Two spray nozzles hang from a bar between the tail legs of a spraying drone.

Datum: the bar's middle, on its axis; x along it, level.
- Ends: an M4 bolt at x = ±207.2 fixes each end to a clamp on a leg. Both bolts are square to the bar and lean 49.9 degrees from upright.
- Nozzles: a saddle with a 16.2 mm bore goes on from each end to x = ±168, and an upright M4 bolt passes through it and the bar. The nozzles must hang plumb.
- End plugs with a 13.8 mm shank reach 14 mm into the bar and take the end bolts' squeeze.
- Load: a nozzle with valve weighs 63 g; a knock of 50 N in the middle.
- Constant wetting with pesticide.
- 100 a year.

Saddles and plugs together fix a tube of 16 mm outside and 14 mm inside. What remains is to check that it is strong enough, to get the holes right and to guard the aluminium against the pesticide.

A 50 N knock in the middle of the 414 mm span bends it with 5.2 N·m. The section has 166 mm³, so the stress is 31 MPa, far below what 6061-T6 bears, and there is no hole at that place.

The bar is 430.5 mm long, 8 mm past each end bolt, which keeps metal round the holes and leaves the plugs room to back them up.

There are four cross holes of 4.5 mm. The outer two follow the clamps' lean; the nozzle holes are turned 49.9 degrees from them, so that the nozzles hang upright once the bar is bolted on. A wrong angle would hang both nozzles crooked, so all four are drilled in one jig after sawing.

The bar is anodised against the pesticide, after drilling, so that the edges of the holes are covered too.

The model, in FreeCAD:

```python
"""Cross bar. The origin is the end bolt at x = -207.2 from the bar's middle; Z runs along that bolt, so it leans 49.9 degrees from upright."""

import math
import FreeCAD as App
import Part
from FreeCAD import Vector

ARM_ANGLES = (-45, 45, 135, 225)  # tail right, nose right, nose left, tail left
CLEAR = {3: 3.4, 4: 4.5, 5: 5.5, 6: 6.6}  # ISO 273 medium
FOOT_R = 523
LEG_ANGLE = 40
LUG_T = 10
LUG_HOLE = 22
BAR_COLLAR = 266
BAR_D = 16
BAR_WALL = 1
BAR_END = 8
NOZZLE_X = 168


def sin(degrees):
    return math.sin(math.radians(degrees))


def cos(degrees):
    return math.cos(math.radians(degrees))


def facing(origin, way, x):
    """The place at origin whose Z points along way."""
    return App.Placement(origin, App.Rotation(x, way.cross(x), way, "ZXY"))


def on_leg(length, off=0):
    """Radius and height of a point so far up a leg, and so far off its axis toward the sky."""
    return FOOT_R - length * cos(LEG_ANGLE) + off * sin(LEG_ANGLE), length * sin(LEG_ANGLE) + off * cos(LEG_ANGLE)


def leg_place(length):
    r, z = on_leg(length)
    return facing(Vector(r, 0, z), Vector(-cos(LEG_ANGLE), 0, sin(LEG_ANGLE)), Vector(sin(LEG_ANGLE), 0, cos(LEG_ANGLE)))


def collar_place(arm, length, toward):
    """A collar on that arm's leg, with its lug as nearly toward a direction as it can lie."""
    turn = App.Placement(Vector(0, 0, 0), App.Rotation(Vector(0, 0, 1), ARM_ANGLES[arm]))
    leg = turn * leg_place(length)
    z_dir = leg.Rotation.multVec(Vector(0, 0, 1))
    return facing(leg.Base, z_dir, toward - z_dir * z_dir.dot(toward))


def on_lug(collar, out, x):
    """The place on a collar's bolt, so far out from the slit on its sky side; Z points out."""
    x_dir = collar.Rotation.multVec(Vector(1, 0, 0))
    y_dir = collar.Rotation.multVec(Vector(0, 1, 0))
    way = y_dir * math.copysign(1, y_dir.z)
    return facing(collar.Base + x_dir * LUG_HOLE + way * out, way, x)


BAR_COLLARS = [collar_place(k, BAR_COLLAR, Vector(x, 0, 0)) for k, x in ((3, 1), (0, -1))]
BAR_ENDS = [on_lug(c, -LUG_T / 2 - BAR_D / 2, Vector(x, 0, 0)) for c, x in zip(BAR_COLLARS, (1, -1))]
BAR_SPAN = -2 * BAR_ENDS[0].Base.x
BAR_TILT = math.degrees(math.acos(BAR_ENDS[0].Rotation.multVec(Vector(0, 0, 1)).z))
span = BAR_SPAN
nozzles = (-NOZZLE_X, NOZZLE_X)

start = Vector(-BAR_END, 0, 0)
along = Vector(1, 0, 0)
length = span + 2 * BAR_END
rail = Part.makeCylinder(BAR_D / 2, length, start, along)
rail = rail.cut(Part.makeCylinder(BAR_D / 2 - BAR_WALL, length, start, along))

upright = Vector(0, 0, 1)
tilted = Vector(0, sin(BAR_TILT), cos(BAR_TILT))
holes = [(0, upright), (span, upright)] + [(span / 2 + x, tilted) for x in nozzles]
for x, way in holes:
    rail = rail.cut(Part.makeCylinder(CLEAR[4] / 2, 2 * BAR_D, Vector(x, 0, 0) - way * BAR_D, way))

result = rail
Part.show(result)
```
